Three electrical parts need a seat on a quadcopter's tail; x is to the left, y aft and z up from the top of the bottom plate at the craft's centre. The battery socket's axis lies at z = 21 and points aft, its body is 15.6 x 8.1 mm, and its 27 mm flange has M2.5 threads 22 mm apart and bears forward of y = 35; a capacitor 10 mm in diameter and 10 mm long lies along y with its back end at (39, 13, 1.2), and a soft 3 mm whip antenna leaves at (-26, 37, 3), pointing aft and 52 degrees to the right. The whip's 1.1 mm coaxial lead runs forward to the receiver and ends in a U.FL plug. On the way to the capacitor, the left side frame stands over the plate from x = 18.5 to 26, with its lower edge at z = 5 and reaching aft to y = 17.5. Two 2.9 mm self-tapping screws from above pass through the plate at (±8.7, 32) into a foot under it, socket and capacitor arrive with their leads already soldered on, the plug is pulled by hand with up to 60 N after every flight, and 600 are needed a year.

Parts with soldered leads can't be threaded through closed holes, so both seats are open. The socket drops from above into a fork 16.2 mm wide. The capacitor snaps from below through a 9 mm gap into a clip with 1.2 mm walls. A stop behind the can and a small rim at its front keep it from sliding out.

The socket's flange lies on the front of the 3 mm upright, so a pull on the plug presses it home and does not load the M2.5 screws. Each fork post is 5.9 mm wide: 30 N at 4.4 mm above the fork's floor gives about 130 N mm and 15 MPa. Below that, 2 mm side walls brace the upright to the floor.

I print it in ASA, on its back, with supports. The layers then run up the posts and round the clip, and bending does not peel them apart. The whip pushes into a 17 mm sleeve with two gripping rings. The U.FL plug on its lead is about 3 mm wide and can't pass the 2.5 mm rings, but it needn't: the whip has no cap, so its soft 3 mm stem is drawn through from the sleeve's inner end, tip first, and the lead and plug stay on the receiver's side.

The part in OpenSCAD (millimetres):

```openscad
/* Tail holder. On the tail: a fork for the battery socket, a clip for the capacitor, a sleeve for the receiver's antenna.
x to the left, y aft, z up; z = 0 lies 5 mm above the top of the bottom plate.
Fork and clip are open, so that socket and capacitor go in with their leads soldered on. */

$fn = 96;
eps = 0.01;

M25_CLEAR = 2.7;
M3_CLEAR = 3.2;
LEAD_IN = 0.4;
PRINT_PLAY = 0.3;
ARM_T = 5;
SLEEVE_L = 17;
SLEEVE_W = 6;
RING_BORE = 2.5;
RING_W = 3;
RINGS = [4.5, 13];  // two rings in the sleeve bite into the soft stem
STEM_D = 3;
WHIP_AT = [-26, 37, -2];
WHIP_SPLAY = 52;
FOOT_BACK = 42.5;  // the tail foot
FOOT_SCREW = [8.7, -10.5];
XT60_Z = 16;
XT60_W = 15.6;
XT60_T = 8.1;
XT60_SCREW_PITCH = 22;
PORTAL_Y = 35;
PORTAL_T = 3;
PORTAL_HALF = 14;
TAIL_FRONT = 24;
TAIL_WALL = 2;
PORTAL_WINDOW = [[8, -1], [8, 8]];  // one half, as [x, z]
OUTRIGGER = [[12, TAIL_FRONT], [35.5, 6], [35.5, 14.5], [12, PORTAL_Y]];  // in plan
OUTRIGGER_H = 4.5;
CAPACITOR_AT = [39, 13, -3.8];
CAPACITOR_D = 10;
CLIP_L = 10.5;  // open below
CLIP_STOP = 1.5;
CLIP_WALL = 1.2;
CLIP_GAP = 9;
CLIP_LIP = 0.8;
CLIP_RIM = 0.8;  // at 45 degrees over the can's front edge, which keeps it from sliding out

floor_z = TAIL_WALL - ARM_T;
top = XT60_Z + XT60_T / 2;
back = PORTAL_Y + PORTAL_T;
socket_z = XT60_Z - XT60_T / 2 - PRINT_PLAY;

function both_sides(half) =
    concat(half, [for (i = [len(half) - 1 : -1 : 0]) [-half[i].x, half[i].y]]);

module at_can() {
    translate(CAPACITOR_AT) rotate([90, 0, 0]) children();
}

module at_whip() {
    translate(WHIP_AT) rotate([0, 0, WHIP_SPLAY]) rotate([-90, 0, 0]) children();
}

// The lead-in of a bore that runs along -z from the origin.
module mouth(d) {
    translate([0, 0, -2 * LEAD_IN])
        cylinder(h = 2 * LEAD_IN + eps, r1 = d / 2 - LEAD_IN, r2 = d / 2 + LEAD_IN + eps);
}

// Runs along -z; its rings have flanks of 45 degrees.
module sleeve_bore() {
    wide = (STEM_D + PRINT_PLAY) / 2;
    narrow = RING_BORE / 2;
    foot = RING_W / 2 + wide - narrow;
    rings = [
        for (z = RINGS)
            for (p = [[wide, foot], [narrow, RING_W / 2], [narrow, -RING_W / 2], [wide, -foot]])
                [p.x, p.y - z]
    ];
    rotate_extrude()
        polygon(concat(
            [[0, 0], [wide, 0]],
            rings,
            [[wide, -1.5 * SLEEVE_L], [0, -1.5 * SLEEVE_L]]
        ));
}

module portal() {
    translate([0, back, 0]) rotate([90, 0, 0]) linear_extrude(PORTAL_T)
        difference() {
            polygon(both_sides([[PORTAL_HALF, -ARM_T], [PORTAL_HALF, top - 1], [PORTAL_HALF - 1, top]]));
            translate([-XT60_W / 2 - PRINT_PLAY, socket_z])
                square([XT60_W + 2 * PRINT_PLAY, 2 * XT60_T]);
            offset(r = 1.5) offset(delta = -1.5) polygon(both_sides(PORTAL_WINDOW));
            for (side = [1, -1])
                translate([side * XT60_SCREW_PITCH / 2, XT60_Z]) circle(d = M25_CLEAR);
        }
}

module tail_plate() {
    translate([0, 0, -ARM_T]) linear_extrude(TAIL_WALL)
        difference() {
            translate([-PORTAL_HALF, TAIL_FRONT])
                square([2 * PORTAL_HALF, PORTAL_Y - TAIL_FRONT + eps]);
            for (side = [1, -1])
                translate([side * FOOT_SCREW.x, FOOT_BACK + FOOT_SCREW.y]) circle(d = M3_CLEAR);
        }
}

module gussets() {
    for (x = [PORTAL_HALF - TAIL_WALL, -PORTAL_HALF])
        translate([x, 0, 0]) rotate([90, 0, 90]) linear_extrude(TAIL_WALL)
            polygon([
                [TAIL_FRONT, -ARM_T],
                [PORTAL_Y + eps, -ARM_T],
                [PORTAL_Y + eps, socket_z],
                [PORTAL_Y, socket_z],
                [TAIL_FRONT, floor_z]
            ]);
}

// All that is cut for the capacitor; its can runs along +z from the origin.
module clip_cut() {
    lip = sqrt(pow(CAPACITOR_D, 2) - pow(CLIP_GAP, 2)) / 2 + CLIP_LIP;
    rim_r = CAPACITOR_D / 2 - CLIP_RIM;
    rotate_extrude()
        polygon([
            [0, 0],
            [CAPACITOR_D / 2, 0],
            [CAPACITOR_D / 2, CLIP_L - CLIP_RIM],
            [rim_r, CLIP_L],
            [rim_r, CLIP_L + eps],
            [0, CLIP_L + eps]
        ]);
    translate([0, 0, -eps]) linear_extrude(CLIP_L + 2 * eps)
        polygon(both_sides([
            [CLIP_GAP / 2, 0],
            [CLIP_GAP / 2, -lip],
            [CLIP_GAP / 2 + CLIP_WALL * 2, -lip - CLIP_WALL * 3]
        ]));
    // the leads pass under the stop
    translate([-CAPACITOR_D, -CAPACITOR_D * 3 / 4, -CLIP_STOP - eps])
        cube([2 * CAPACITOR_D, CAPACITOR_D, CLIP_STOP + eps]);
}

difference() {
    union() {
        portal();
        tail_plate();
        gussets();
        translate([0, 0, -ARM_T]) linear_extrude(OUTRIGGER_H) polygon(OUTRIGGER);
        at_can() translate([0, 0, -CLIP_STOP])
            cylinder(h = CLIP_STOP + CLIP_L, r = CAPACITOR_D / 2 + CLIP_WALL);
        at_whip() translate([-SLEEVE_W / 2, -SLEEVE_W / 2, -SLEEVE_L])
            cube([SLEEVE_W, SLEEVE_W, SLEEVE_L]);
    }
    at_can() clip_cut();
    at_whip() {
        sleeve_bore();
        mouth(STEM_D);
    }
}
```
